The last 200 mm of a driverless truck's fork must find its way into a pallet that stands up to 50 to one side. It continues a channel 180 wide, 60 deep and 6 thick, bent to an inside radius of 14 and open below, whose top is 90 above the floor; the pallet's opening is 100 high and reaches 110 outward and 117 inward from the fork's centreline. A sensor inside the channel looks straight ahead on that centreline, 54 above the floor, and must stay unobstructed. The load on this end bends its joint with the channel by up to 0.23 kN m; we need 400 a year.

The tip narrows by 13 degrees on each side. Where its flanges end, it is about 50 wide each way from the centreline, so it can be 60 off before it meets the outer block.

Height matters as much, since the fork has only 10 to spare. The top is set to dip by 4 degrees and falls 14 by the end. The flanges' lower edges rise by about 13, which keeps them off the floor and lets them ride in over small steps.

The end stays open between the flanges. Even there the top's underside is 16 above the sensor's axis. The front corners have a radius of 20.

It is cut from the same 6 mm S355 as the channel and its flanges are bent down, so the sections match at the butt weld. There, 0.23 kN m on 11,300 mm³ is only 20 MPa.

The model, in OpenSCAD:

```openscad
// Fork tip. Pressed, and butt welded to the channel; the underside of its top lies on z = 0. It is drawn level, and welded on with its end tipped down by 4 degrees. Its flanges close in and rise, and lead the fork into the pallet.

$fn = 96;

GROUND = 30;  // ground clearance
FORK_W = 180;
FORK_TOP = 90;
FORK_T = 6;
FORK_R = 14;
TIP_L = 200;
TIP_TAPER = 13;
TIP_FLANGE = [175, 36];
TIP_ROUND = 20;

eps = 0.01;
length = TIP_FLANGE[0];
depth = TIP_FLANGE[1];
bend = FORK_R + FORK_T;
half = FORK_W / 2 - bend;
back = 3 * TIP_ROUND;  // surplus behind the weld, cut off square at x = 0

// For a plate across the truck: its sketch is (y, z), and it grows toward the forks.
module across(x, t) {
    translate([x, 0, 0]) rotate([90, 0, 90]) linear_extrude(t) children();
}

// For a plate of thickness t along the truck, its middle at y: its sketch is (x, z).
module along(y, t) {
    translate([0, y + t / 2, 0]) rotate([90, 0, 0]) linear_extrude(t) children();
}

// A whole outline from its half at +y.
function both_sides(half) =
    concat(half, [for (i = [len(half) - 1 : -1 : 0]) [half[i][0], -half[i][1]]]);

function edge_y(x) = half - x * tan(TIP_TAPER);

module top() {
    linear_extrude(FORK_T)
        offset(r = TIP_ROUND) offset(delta = -TIP_ROUND)
            polygon(both_sides([[-back, edge_y(-back)], [TIP_L, edge_y(TIP_L)]]));
}

// The bend and the flange below it, with a small lap into the top.
module section() {
    translate([0, -FORK_R]) difference() {
        intersection() {
            circle(bend);
            square(bend);
        }
        circle(FORK_R);
    }
    translate([FORK_R, -FORK_TOP]) square([FORK_T, FORK_TOP - FORK_R]);
    translate([-eps, 0]) square([eps, FORK_T]);
}

module flange() {
    intersection() {
        across(-1, length + 2) section();
        along(bend / 2, bend + 2)
            polygon([
                [0, FORK_T + 1],
                [0, -FORK_R],
                [1, FORK_T + GROUND - FORK_TOP],
                [length - 15, FORK_T - depth],
                [length, -FORK_R],
                [length, FORK_T + 1]
            ]);
    }
}

difference() {
    union() {
        top();
        for (side = [0, 1])
            mirror([0, side, 0])
                translate([0, half, 0]) rotate([0, 0, -TIP_TAPER]) flange();
    }
    translate([-back - 1, -FORK_W, -FORK_TOP])
        cube([back + 1, 2 * FORK_W, 2 * FORK_TOP]);
}
```
